Heights are from the centre of a 60 mm valve ball, which this shaft turns by a 6 mm slot with its floor at 24 mm. It passes a 14 mm sealing bore from 32 to 40.5 mm (two 10.5 x 2 O-rings), a 14 mm bush to 53.5 mm with a 0.2 mm wave washer on it, and a 19.5 mm pocket. A quarter of the surrounding rim, 9.75 to 14.9 mm in radius, stands from 55 to 60 mm as the stop for both ends of a 90 degree travel. One end, along the pipe, stops the valve when open; the other, square to that and along the open valve's slot, stops it when shut. It shuts clockwise seen from above. A 1 mm thrust washer lies under the cap at 60.6 mm, whose 11 mm bore needs an 8.5 x 1.5 wiper ring. Above 66 mm sits a lever hub: 3/8-36 serration, 2 mm key, and a 5 mm pinch bolt at 73.5 mm, 6.4 mm off the axis. A hand may force 30 N m. A 2.5 mm earthing spring, 8 mm long when fitted, must reach the slot's floor. 1,500 a year.

Everything the hand applies passes the waist that clears the pinch bolt. At 7.8 mm diameter, 30 N m gives 322 MPa in shear, so I use 420 stainless, turned, milled, hobbed and hardened, with the journal ground.

The stop is half a 29 mm disc, 4 mm thick and in one piece with the shaft. One flank meets the rim when open, the other when shut. It fits beside the rim one way only, so the lever's keyway cannot end up reversed.

An 18 mm shoulder below the disc limits downward play to 0.4 mm. The journal has about 0.04 mm of play in the pressed bush, while the lands in sealing bore and cap have 0.3 mm, so only the bush bears. Ring grooves 1.65 mm deep from the bore wall squeeze the cords by 17%.

The tongue is 5.85 mm wide, with a 2.7 mm hole up its middle for the spring.

The model, in FreeCAD:

```python
"""Spindle."""

import math

import FreeCAD as App
import Part
from FreeCAD import Vector

PLAY = 0.06  # of a running or locating fit, taken off the shaft
EDGE, END_CHAMFER = 0.4, 0.7
LEAD_IN = 1.5
GLAND_D = 14
BUSH_D = 18
BUSH_L = 12
BUSH_Z = 41.5
DRIVE_W, DRIVE_FLOOR = 6, 24
GROOVE_W, GROOVE_DEPTH = 2.6, 1.65
WIPER_W, WIPER_DEPTH = 2, 1.2  # the wiper keeps water out of the cap
SPINDLE_RING_Z = (34.5, 38.5)
WIPER_Z = 63.5
SPINDLE_TOP = 86
TEETH, SERRATION_D, SERRATION_ROOT_D = 36, 9.5, 8.75  # 3/8-36 serration with 90 degree gaps, SAE J500
KEY_W, KEY_DEPTH = 2, 1  # keyway that sets the lever
WAIST_D, WAIST_Z, WAIST_R = 7.8, 73.5, 2.5  # groove for the lever's pinch bolt
CAP_BORE, LAND_TOP = 11, 66
LAND_PLAY = 0.3  # keeps the spindle off the aluminium of neck and cap
TONGUE_Z, TONGUE_TOP, TONGUE_PLAY, TONGUE_R = 25, 31, 0.15, 1
SHOULDER_T, SHOULDER_R, END_PLAY = 1.5, 0.5, 0.4  # pushed down, the shoulder lands on wave washer and bush
DISC_D, DISC_T, HUB_D, HUB_BLEND = 29, 4, 14, 3.2  # half a disc, which fits beside the stop in one way only
SPRING_L = 8
SPRING_HOLE_D = 2.7
WAVE_T = 0.2
BUSH_TOP = BUSH_Z + BUSH_L
SHOULDER_Z = BUSH_TOP + WAVE_T + END_PLAY
DISC_Z = SHOULDER_Z + SHOULDER_T
DISC_TOP = DISC_Z + DISC_T
SPRING_TOP = DRIVE_FLOOR + SPRING_L
LEAD_IN_SLOPE = math.tan(math.radians(30))
LEAD_IN_R = LEAD_IN * LEAD_IN_SLOPE
JOURNAL_R, LOWER_LAND_R, UPPER_LAND_R = (GLAND_D - PLAY) / 2, (GLAND_D - LAND_PLAY) / 2, (CAP_BORE - LAND_PLAY) / 2
SPINDLE_HEAD = [(SERRATION_D / 2 - END_CHAMFER, SPINDLE_TOP), (SERRATION_D / 2, SPINDLE_TOP - END_CHAMFER), (SERRATION_D / 2, LAND_TOP),
                (UPPER_LAND_R, LAND_TOP), (UPPER_LAND_R, DISC_TOP), (DISC_D / 2, DISC_TOP)]
SPINDLE_FOOT = [(LOWER_LAND_R - LEAD_IN_R, TONGUE_Z), (LOWER_LAND_R, TONGUE_Z + LEAD_IN), (LOWER_LAND_R, BUSH_Z), (JOURNAL_R, BUSH_Z + EDGE),
                (JOURNAL_R, SHOULDER_Z), (BUSH_D / 2, SHOULDER_Z), (BUSH_D / 2, DISC_Z), (DISC_D / 2, DISC_Z)]

AXIS = Vector(0, 0, 1)

tip, root = SERRATION_D / 2, SERRATION_ROOT_D / 2


def groove_ring(radius, depth, z, width):
    base = Vector(0, 0, z - width / 2)
    return Part.makeCylinder(radius + depth, width, base).cut(Part.makeCylinder(radius - depth, width, base))


# Turned body, with the inner corners under the shoulder and on top of the disc rounded
corner_r = BUSH_D / 2 - EDGE
profile = [(0, TONGUE_Z), *SPINDLE_FOOT, *SPINDLE_HEAD[::-1], (0, SPINDLE_TOP), (0, TONGUE_Z)]
spindle = Part.Face(Part.makePolygon([Vector(r, 0, z) for r, z in profile])).revolve(Vector(0, 0, 0), AXIS, 360)
corners = [
    e for e in spindle.Edges
    if e.BoundBox.XMax < corner_r and e.BoundBox.ZMin > SHOULDER_Z - EDGE and e.BoundBox.ZMax < DISC_TOP + EDGE
]
spindle = spindle.makeFillet(SHOULDER_R, corners)
for z in SPINDLE_RING_Z:
    spindle = spindle.cut(groove_ring(GLAND_D / 2, GROOVE_DEPTH, z, GROOVE_W))
wiper_groove = groove_ring(CAP_BORE / 2, WIPER_DEPTH, WIPER_Z, WIPER_W)
waist = Part.makeTorus(WAIST_D / 2 + WAIST_R, WAIST_R, Vector(0, 0, WAIST_Z))
spindle = spindle.cut(wiper_groove).cut(waist)

# Tongue for the ball, with a hole for the earthing spring
flat = Part.makeBox(GLAND_D, 2 * GLAND_D, GLAND_D, Vector((DRIVE_W - TONGUE_PLAY) / 2, -GLAND_D, TONGUE_TOP - GLAND_D))
flat = flat.makeFillet(TONGUE_R, [e for e in flat.Edges if e.BoundBox.YLength > GLAND_D])
spring_hole = Part.makeCylinder(SPRING_HOLE_D / 2, SPRING_TOP - TONGUE_Z, Vector(0, 0, TONGUE_Z))
spindle = spindle.cut(flat).cut(flat.rotated(Vector(0, 0, 0), AXIS, 180)).cut(spring_hole)

# Half of the disc is cut away; one flank meets the stop when open, the other when shut
half_z = DISC_TOP - DISC_T - SHOULDER_R
hub_start, hub_end = Vector(-HUB_D / 2, 0, half_z), Vector(HUB_D / 2, 0, half_z)
hub = Part.Arc(hub_start, Vector(0, -HUB_D / 2, half_z), hub_end).toShape()
outline = Part.makePolygon([
    hub_end,
    Vector(DISC_D, 0, half_z),
    Vector(DISC_D, -DISC_D, half_z),
    Vector(-DISC_D, -DISC_D, half_z),
    Vector(-DISC_D, 0, half_z),
    hub_start,
])
half = Part.Face(Part.Wire([hub, *outline.Edges])).extrude(Vector(0, 0, DISC_T + SHOULDER_R))
half = half.makeFillet(
    HUB_BLEND, [e for e in half.Edges if e.BoundBox.ZLength > DISC_T and abs(e.CenterOfMass.x) < DISC_D / 2]
)
half = half.makeFillet(SHOULDER_R, min(half.Faces, key=lambda f: f.CenterOfMass.z).Edges)
spindle = spindle.cut(half)

# Serrations, and the keyway that sets the lever
gap = Part.Face(Part.makePolygon([
    Vector(root, 0, WAIST_Z),
    Vector(tip, root - tip, WAIST_Z),
    Vector(2 * tip - root, 0, WAIST_Z),
    Vector(tip, tip - root, WAIST_Z),
    Vector(root, 0, WAIST_Z),
])).extrude(Vector(0, 0, SPINDLE_TOP - WAIST_Z))
serrations = Part.makeCompound([gap.rotated(Vector(0, 0, 0), AXIS, (i + 0.5) * 360 / TEETH) for i in range(TEETH)])
keyway = Part.makeBox(KEY_W, 2 * KEY_DEPTH, SPINDLE_TOP - WAIST_Z, Vector(-KEY_W / 2, -tip - KEY_DEPTH, WAIST_Z))
spindle = spindle.cut(serrations).cut(keyway)

result = spindle.removeSplitter()
Part.show(result)
```
